- Covers the camera bay of an underwater vehicle from above and ties its front hoop to the electronics hull.
- Origin: midway between the two hull screws; x sideways, y forward, mm.
- Hull: two 9 mm spacers with M4 screws at (±35, 0).
- Hoop: flat bar, y 146 to 177, with M4 screws at (±65, 159).
- Pilot camera, about 0.25 kg, stands on top over the bar: M4 at (±19, 159).
- Plugs 16 mm across stand on the hull at (±15, -31); keep clear.
- A 5 mm lead rises past the port edge at about (-90, 42).
- The vehicle also moves straight up and down, in fresh and salt water.
- 40 a year.

Its main enemy is vertical drag, so about a quarter of the plate is open: five slots of 90 x 16 mm let about 69 cm² of flow through and leave 14 mm bars between them. The pilot camera's weight lands on the hoop's bar, so the open span carries little, and 3 mm phenolic laminate is enough. It needs no coating against salt water.

The outline is 152 mm wide over the bay, which leaves the lead room on the port side, and widens to 174 mm on the hoop. Toward the hull it narrows to 88 mm and stops 15 mm behind the screws, short of the plugs. Six 4.5 mm holes take the M4 screws. It is routed from sheet, with rounded corners that suit the cutter.

The model, in FreeCAD:

```python
"""Bay roof. Here y counts from 51 mm behind the brief's origin, so the hull screws lie at y = 51."""

import FreeCAD as App
import Part
from FreeCAD import Vector

PLATE_T = 3
BAY_BACK = 36
ROOF_SCREW_X = 65
ROOF_SCREW_Y = 210
HULL_POST_X = 35
HULL_POST_Y = 51
PILOT_FOOT_X = 19
CLEAR = {2.5: 2.9, 3: 3.4, 4: 4.5, 5: 5.5, 6: 6.6}


def hole(x, y, d, depth):
    return Part.makeCylinder(d / 2, depth, Vector(x, y, PLATE_T - depth))


def round_corners(plate, points, inside=0, outside=0):
    """Rounds the upright edges at the corners of a counter-clockwise outline: the hollow ones, then the others."""
    for radius, hollow in ((inside, True), (outside, False)):
        corners = []
        for a, b, c in zip(points[-1:] + points[:-1], points, points[1:] + points[:1]):
            turn = (b[0] - a[0]) * (c[1] - b[1]) - (b[1] - a[1]) * (c[0] - b[0])
            if (turn < 0) == hollow:
                corners.append(Vector(b[0], b[1], PLATE_T / 2))
        edges = [e for e in plate.Edges if any((e.CenterOfMass - p).Length < 1e-4 for p in corners)]
        if radius and edges:
            plate = plate.makeFillet(radius, edges)
    return plate


def outline(points):
    """A closed figure of straight lines."""
    return Part.Face(Part.makePolygon([Vector(x, y, 0) for x, y in points + points[:1]]))


def both_sides(half):
    return half + [(-x, y) for x, y in reversed(half)]


def slot(x, y, length, width):
    """A round-ended slot along y, through the plate."""
    r = width / 2
    h = length / 2 - r
    wire = Part.Wire([
        Part.LineSegment(Vector(x + r, y - h, 0), Vector(x + r, y + h, 0)).toShape(),
        Part.Arc(Vector(x + r, y + h, 0), Vector(x, y + h + r, 0), Vector(x - r, y + h, 0)).toShape(),
        Part.LineSegment(Vector(x - r, y + h, 0), Vector(x - r, y - h, 0)).toShape(),
        Part.Arc(Vector(x - r, y - h, 0), Vector(x, y - h - r, 0), Vector(x + r, y - h, 0)).toShape(),
    ])
    return Part.Face(wire).extrude(Vector(0, 0, PLATE_T))


plan = both_sides([(44, BAY_BACK), (76, 76), (76, 196), (87, 210), (87, 228)])
roof = outline(plan).extrude(Vector(0, 0, PLATE_T))
roof = round_corners(roof, plan, 8, 4)

cuts = [slot(x, 128, 90, 16) for x in (-60, -30, 0, 30, 60)]
for s in (1, -1):
    for x, y in ((ROOF_SCREW_X, ROOF_SCREW_Y), (PILOT_FOOT_X, ROOF_SCREW_Y), (HULL_POST_X, HULL_POST_Y)):
        cuts.append(hole(s * x, y, CLEAR[4], PLATE_T))

result = roof.cut(cuts)
Part.show(result)
```
